We need a cover for the encoder at the back of a servo motor that gets hosed down (IP65). Distances run rearward from the bracket's rear face; the axis is the centre.

The bracket's outline at that face is a 59.8 circle with four 3.4 radius lobes, flat between the upper two at 29.7 above the axis. M3 threads, 7.7 deep, sit in the lobes at ±13.4 across and ±26.5 up. A 1 mm rubber gasket lies between and should end up at 0.8. Inside, a ring on the bracket, 26.2 in radius, stands 1.5 proud of its face. The encoder reaches 25.9 radius; its wires loop back to 24 and, until they rise into the lead, run up to 24.2 above the axis.

A 7 mm lead leaves upward at 6.6, in a rubber bush of 9.2. An outside clamp there pulls against a nut plate inside, by two M2.5 screws 7.2 to each side. Stay within 44 mm of length and a 66 mm square, the top aside. 50,000 a year.

The cover carries no load from the shaft, so it is moulded in flame-retardant, glass-filled PBT with 2 mm walls and 1° of draft. It is 28 long; the end wall's inside lies at 26, 2 mm behind the wires.

Four lobes continue the bracket's and hold the screws in full-length bosses. They end at 24.5, where an M3 × 30 still reaches 5.5 into the thread and its head stays short of the cover's end.

The rim starts at 0.8. Outside each screw a small pad runs on to the bracket's face, so the screws bottom on plastic once the gasket has given a fifth and can't crush it.

The top is flat, 30.3 above the axis at the rim, which gives the lead's clamp a plane to seal on. The 8.8 hole squeezes the 9.2 bush. This hole and the two 2.9 screw holes lie across the mould's pull; one slide forms all three.

The part in CadQuery (millimetres):

```python
"""Encoder cover."""

from math import acos, atan2, cos, hypot, pi, radians, sin, tan
import cadquery as cq

REAR_SEAM = -95.5
BODY_END = -123.5
BODY_R = 29.7
SCREW_X, SCREW_Y = 13.4, 26.5  # the middle of a lobe, and of its cover screw
CREASE_ANGLE = 44
VALLEY_X, LOBE_EDGE_X = 8.6, 9.4
DECK_HALF, DECK_Y = 15.2, 30.3
SWELL = 0.2  # castings and cover are this much fuller at their parting line
DRAFT = 1
M3_CLEAR, M25_CLEAR = 3.4, 2.9
GASKET_GAP = 0.8
PAD_R, PAD_FROM = 3.1, 1
COVER_L, COVER_WALL, COVER_EDGE, LOBE_SETBACK = REAR_SEAM - BODY_END, 2, 2, 3.5
COVER_BOSS_R, SPOT_FACE_R, DECK_RAMP = 3.35, 3.1, 4
LEAD_H = 6.6
CLAMP_SCREW_Y = 7.2
LEAD_HOLE = 8.8
SCREWS = [(sx * SCREW_X, sy * SCREW_Y) for sy in (1, -1) for sx in (1, -1)]


def polar(r, angle):
    return r * cos(radians(angle)), r * sin(radians(angle))


def lean(height, angle=DRAFT):
    """How far a drafted wall moves over that height."""
    return height * tan(radians(angle))


def lobe_section(swell=0):
    """The section of the body's lobe at +x, +y."""
    r = BODY_R + swell
    lobe_r = r - SCREW_Y
    crease = polar(r, CREASE_ANGLE)
    dx, dy = crease[0] - SCREW_X, crease[1] - SCREW_Y
    touch = atan2(dy, dx) + acos(lobe_r / hypot(dx, dy))
    flank = (SCREW_X + lobe_r * cos(touch), SCREW_Y + lobe_r * sin(touch))
    middle = (touch + pi / 2) / 2
    crown = (SCREW_X + lobe_r * cos(middle), SCREW_Y + lobe_r * sin(middle))
    root, buried = (VALLEY_X - 1.2 - swell, SCREW_Y - 0.5), polar(r - 4, CREASE_ANGLE)
    contour = (
        cq.Workplane("XY")
        .moveTo(SCREW_X, r)
        .lineTo(LOBE_EDGE_X - swell, r)
        .lineTo(*root)
        .lineTo(*buried)
        .lineTo(*crease)
        .lineTo(*flank)
        .threePointArc(crown, (SCREW_X, r))
        .close()
        .val()
    )
    return (
        cq.Sketch()
        .face(contour)
        .vertices(cq.selectors.NearestToPointSelector((LOBE_EDGE_X - swell, r, 0)))
        .fillet(1 + swell)
    )


def drafted_round(r, end, edge):
    """A drafted round from the gasket to that end, with its end edge rounded."""
    height = end - GASKET_GAP
    cone = cq.Solid.makeCone(r, r - lean(height), height, cq.Vector(0, 0, GASKET_GAP))
    return cq.Workplane(obj=cone).faces(">Z").edges().fillet(edge)


def drafted_block(half, y0, y1, height):
    """A drafted block under the deck, from the gasket rearward."""
    return (
        cq.Workplane("XY", origin=(0, (y0 + y1) / 2, GASKET_GAP))
        .rect(2 * half, y1 - y0)
        .extrude(height, taper=DRAFT)
    )


def screw_cones(r1, r2, height, z=0):
    """A cone standing at each cover screw."""
    cone = cq.Solid.makeCone(r1, r2, height)
    return (
        cq.Workplane("XY", origin=(0, 0, z))
        .pushPoints(SCREWS)
        .eachpoint(lambda loc: cone.moved(loc), True)
    )


COVER_R = BODY_R + SWELL
LOBE_END = COVER_L - LOBE_SETBACK


def cover_room():
    """The inside of the cover."""
    r, end, roof = COVER_R - COVER_WALL, COVER_L - COVER_WALL, DECK_Y - COVER_WALL
    return (
        drafted_round(r, end, 1)
        .union(drafted_block(SCREW_X, 20, roof, LOBE_END - DECK_RAMP - 1))
        .cut(screw_cones(COVER_BOSS_R, COVER_BOSS_R + lean(end, 0.6), end, GASKET_GAP))
        .cut(screw_cones(SPOT_FACE_R + 1.5, SPOT_FACE_R + 1.7, LOBE_SETBACK + 1, LOBE_END - COVER_WALL))
        # the long corners between the screw bosses and the round wall
        .edges()
        .filter(lambda e: e.BoundingBox().zlen > COVER_L / 2 and 20 < abs(e.Center().y) < roof - 1)
        .fillet(0.8)
    )


def cover_skin():
    """The cover's outside, from the rear seam rearward."""
    lobes = (
        cq.Workplane("XY", origin=(0, 0, GASKET_GAP))
        .placeSketch(lobe_section(SWELL))
        .extrude(LOBE_END - GASKET_GAP, taper=DRAFT)
        .mirror("YZ", union=True)
        .mirror("XZ", union=True)
    )
    # the flat top between the upper lobes
    deck = drafted_block(DECK_HALF, SCREW_Y - 2, DECK_Y, LOBE_END - GASKET_GAP)
    ramp = (
        cq.Workplane("YZ")
        .polyline([(DECK_Y + 0.2, LOBE_END - DECK_RAMP - 2), (DECK_Y + 0.2, LOBE_END + 1), (DECK_Y - 1.4, LOBE_END + 1)])
        .close()
        .extrude(DECK_HALF + 2, both=True)
    )
    return (
        lobes.union(deck)
        .cut(ramp)
        .union(drafted_round(COVER_R + 0.05, COVER_L, COVER_EDGE))
        .cut(screw_cones(SPOT_FACE_R, SPOT_FACE_R + 0.2, LOBE_SETBACK + 1, LOBE_END))
    )


def cover_side_holes(length=COVER_WALL + 1):
    """The lead's hole and those of the clamp screws, through the deck."""
    return (
        cq.Workplane("XZ", origin=(0, DECK_Y - COVER_WALL - 0.6, LEAD_H))
        .circle(LEAD_HOLE / 2)
        .pushPoints([(CLAMP_SCREW_Y, 0), (-CLAMP_SCREW_Y, 0)])
        .circle(M25_CLEAR / 2)
        .extrude(-length)
    )


# a pad outside each screw seats on the bracket when the gasket has given a fifth
pad_half = (PAD_R**2 - PAD_FROM**2) ** 0.5
pads = (
    cq.Workplane(cq.Plane(origin=(SCREW_X, SCREW_Y, 0), xDir=(1, 1, 0), normal=(0, 0, 1)))
    .moveTo(PAD_FROM, -pad_half)
    .threePointArc((PAD_R, 0), (PAD_FROM, pad_half))
    .close()
    .extrude(GASKET_GAP)
    .mirror("YZ", union=True)
    .mirror("XZ", union=True)
)

result = (
    cover_skin()
    .cut(cover_room())
    .union(pads)
    .cut(screw_cones(M3_CLEAR / 2 - 0.05 + lean(LOBE_END, 0.55), M3_CLEAR / 2 - 0.05, LOBE_END))
    .cut(cover_side_holes())
)
```
